A hood keeps weld spatter off a robot track. Its long panels stop short of each end, and this piece closes the remaining gap.

Datum: the last seam between panels. The neighbouring panel ends 1 mm before it; the hood's end cap begins 145 mm after it. Outside, all follow one outline: 520 mm flat at 575 mm height, sloping to 485 mm height at the full width of 960 mm, then straight down to 245 mm. Its corners have a 7 mm outer radius. The robot's carriage straddles the hood and passes over your piece too, 10 mm clear of the top and slopes and 15 mm clear of the sides.

A welded rib backs the seam and reaches 30 mm to your side; it will be made to suit your piece. Expect hot spatter, and 150 N from a hand. It must come off from outside. 120 a year.

Spatter rules out plastic, so this is 2 mm DC01 sheet, laser-cut and powder-coated. Four bends follow the outline, with a 5 mm inner radius to give the 7 mm outside.

It starts 1 mm after the datum, which makes a 2 mm seam with the next panel, and runs 144 mm to meet the cap. The rib behind the seam stops spatter that enters the gap.

The welded frame can easily be 1 mm out between rib and cap. Round 6.6 mm holes would let the piece shift by only 0.3 mm: it would then jam, or leave a gap with no rib behind it. So the four holes are slots, 6.6 mm wide and 9 mm long toward the cap. They give 1.5 mm each way: the piece is pushed up to the cap, then screwed tight, and the seam takes the difference. With the frame 1 mm out, the seam is 1 or 3 mm wide, and the rib still backs it.

Four M6 button screws hold it, all 16 mm from the datum and so on the rib: two on top, 100 mm each side of the middle, and one in each side at 280 mm height. Their heads stand out 3.3 mm, which leaves the carriage at least 6.7 mm.

The other edge is free, 115 mm beyond the rib. A 150 N hand there bends a 200 mm wide strip by about 2.7 mm, which springs back. The piece weighs 3.3 kg, so one person lifts it off.

The model, in CadQuery:

```python
"""Hood end. From the last seam to the cap."""

import math
import cadquery as cq

CLEAR = {4: 4.5, 6: 6.6, 8: 9, 10: 11, 12: 13.5, 16: 17.5, 20: 22}  # ISO 273, medium
TRAY_L = 1300
BED_L = 5440
HOOD_W, HOOD_FLAT, HOOD_EDGE, HOOD_EAVE, HOOD_TOP, HOOD_T, HOODS = 960, 520, 245, 485, 575, 2, 4
HOOD_SEAM = 2
HOOD_FIX = 16
HOOD_FIX_Y = 100
HOOD_FIX_Z = 280
HOOD_SLOT = 9  # lets the piece be pushed up to the cap, 1.5 each way
HOOD_R = 7
COVERED_END_T = 25


def hood_line(inset, edge):
    """The hood's outline, moved inward."""
    half = math.atan2(HOOD_TOP - HOOD_EAVE, (HOOD_W - HOOD_FLAT) / 2) / 2
    right = [(HOOD_FLAT / 2 - inset * math.tan(half), HOOD_TOP - inset), (HOOD_W / 2 - inset, HOOD_EAVE - inset * math.tan(math.pi / 4 - half)), (HOOD_W / 2 - inset, edge)]
    return [(-y, z) for y, z in right[::-1]] + right


HOOD_L = BED_L + 2 * COVERED_END_T
HOOD_PITCH = TRAY_L


def hood_block(inset):
    """The space under the hood's outline, with its bends rounded."""
    return (
        cq.Workplane("YZ", origin=(HOOD_SEAM / 2, 0, 0))
        .polyline(hood_line(inset, HOOD_EDGE))
        .close()
        .extrude((HOOD_L - HOODS * HOOD_PITCH - HOOD_SEAM) / 2)
        .edges("|X and (not <Z)")
        .fillet(HOOD_R - inset)
    )


# The slots' length runs along x, toward the cap.
top_slots = (
    cq.Workplane("XY", origin=(0, 0, HOOD_TOP))
    .pushPoints([(HOOD_FIX, -HOOD_FIX_Y), (HOOD_FIX, HOOD_FIX_Y)])
    .slot2D(HOOD_SLOT, CLEAR[6])
    .extrude(-HOOD_T)
)
side_slots = (
    cq.Workplane("XZ")
    .center(HOOD_FIX, HOOD_FIX_Z)
    .slot2D(HOOD_SLOT, CLEAR[6])
    .extrude(HOOD_W / 2, both=True)
)

hood = hood_block(0).cut(hood_block(HOOD_T)).cut(top_slots).cut(side_slots)

result = hood
```
